Rain must stay out of the driver and amplifier at the back of a drone's loudspeaker, and this part covers them. From its open rim upward, on the horn's axis: it meets a 3 mm soft gasket of 70.6 mm outside and 65.7 mm inside diameter, to be squeezed to 2.4 mm; a locating ring of 65.6 mm diameter rises 2.5 mm into it; a 63 mm circuit board lies 27.6 mm up; and three M3 pillars on a 27.5 mm radius, at 30, 150 and 270 degrees, end 44.2 mm up and take screws from above, each with a 7 mm nylon sealing washer under its head. A 3 mm lead enters from above, 22 mm off the axis at 90 degrees, and the horn tilts about a pivot 21.8 mm below the rim, with 86 mm of free radius around it; 300 a year.

The pillars decide how the seal works. The inside is 44.2 mm deep, so when the screws pull the roof down onto the pillars, the rim stops just where the gasket is squeezed to 2.4 mm. Nobody has to judge the tightening.

I mould it in white ABS as a plain cup that leaves a two-part mould without slides. The outside is 70 mm at the rim and 67 mm at the roof, and the inside narrows from 66 to 64 mm, which gives draft and still clears the 63 mm board. The wall is 2 mm at the rim and about 1.5 mm above a small step that runs round the outside.

The rim has no holes or notches, so the gasket's path is unbroken. All openings are in the roof: three 3.4 mm screw holes, which the sealing washers close, and a 6 mm hole for the lead's grommet. The roof's edge passes about 75 mm from the pivot, within the free 86 mm.

The model, in build123d:

```python
"""Horn housing, roof up. The origin lies on the horn's axis, 137.2 mm above the rim."""

import math
from build123d import *

M3_CLEAR = 3.4
BOARD_T = 1.6
HOUSING_TOP, HOUSING_D, HOUSING_TOP_D, HORN_WALL = -91, 70, 68, 2
HOUSING_STEP_Z, HOUSING_STEP = -109, 0.5
PILLAR_R, PILLAR_ANGLES, UPPER_PILLAR, LOWER_PILLAR = 27.5, (30, 150, 270), 15, 30
AMP_Z = HOUSING_TOP - HORN_WALL - UPPER_PILLAR - BOARD_T
HORN_BACK = AMP_Z - LOWER_PILLAR
GASKET_SET = 2.4
LEAD_Y = 22
LEAD_HOLE = 6
UP = (Align.CENTER, Align.CENTER, Align.MIN)
CUT = Mode.SUBTRACT


def polar(radius, degrees):
    return radius * math.cos(math.radians(degrees)), radius * math.sin(math.radians(degrees))


def outline(points, plane=Plane.XZ, radius=0):
    """A sketch through points; a third number rounds that corner, and radius all the others."""
    with BuildSketch(plane) as sketch:
        with BuildLine():
            Polyline([p[:2] for p in points], close=True)
        make_face()
        for p in points:
            if r := p[2] if len(p) > 2 else radius:
                fillet(sketch.vertices().sort_by_distance((*p[:2], 0))[0], r)
    return sketch.sketch


def bores(spots, d, z0, z1):
    """Plain holes along z in the part being built."""
    with Locations([(x, y, min(z0, z1)) for x, y in spots]):
        Cylinder(d / 2, abs(z1 - z0), align=UP, mode=CUT)


PILLAR_SPOTS = [polar(PILLAR_R, a) for a in PILLAR_ANGLES]
HOUSING_RIM = HORN_BACK + GASKET_SET


def housing_body(wall):
    low = HOUSING_RIM - bool(wall)
    with BuildPart() as cup:
        revolve(outline([(0, low), (HOUSING_D / 2 - wall, low), (HOUSING_TOP_D / 2 - wall, HOUSING_TOP - wall, 3 - wall), (0, HOUSING_TOP - wall)]), Axis.Z)
    return cup.part


step, top = HOUSING_D / 2 - (HOUSING_D - HOUSING_TOP_D) / 2 * (HOUSING_STEP_Z - HOUSING_RIM) / (HOUSING_TOP - HOUSING_RIM), HOUSING_TOP_D / 2 - HOUSING_STEP
with BuildPart() as housing:
    revolve(outline([(0, HOUSING_RIM), (HOUSING_D / 2, HOUSING_RIM), (step, HOUSING_STEP_Z), (step - HOUSING_STEP, HOUSING_STEP_Z), (top, HOUSING_TOP, 2.5), (0, HOUSING_TOP)]), Axis.Z)
    add(housing_body(HORN_WALL), mode=CUT)
    bores(PILLAR_SPOTS, M3_CLEAR, HOUSING_TOP - HORN_WALL, HOUSING_TOP)
    bores([(0, LEAD_Y)], LEAD_HOLE, HOUSING_TOP - HORN_WALL, HOUSING_TOP)

result = housing.part
```
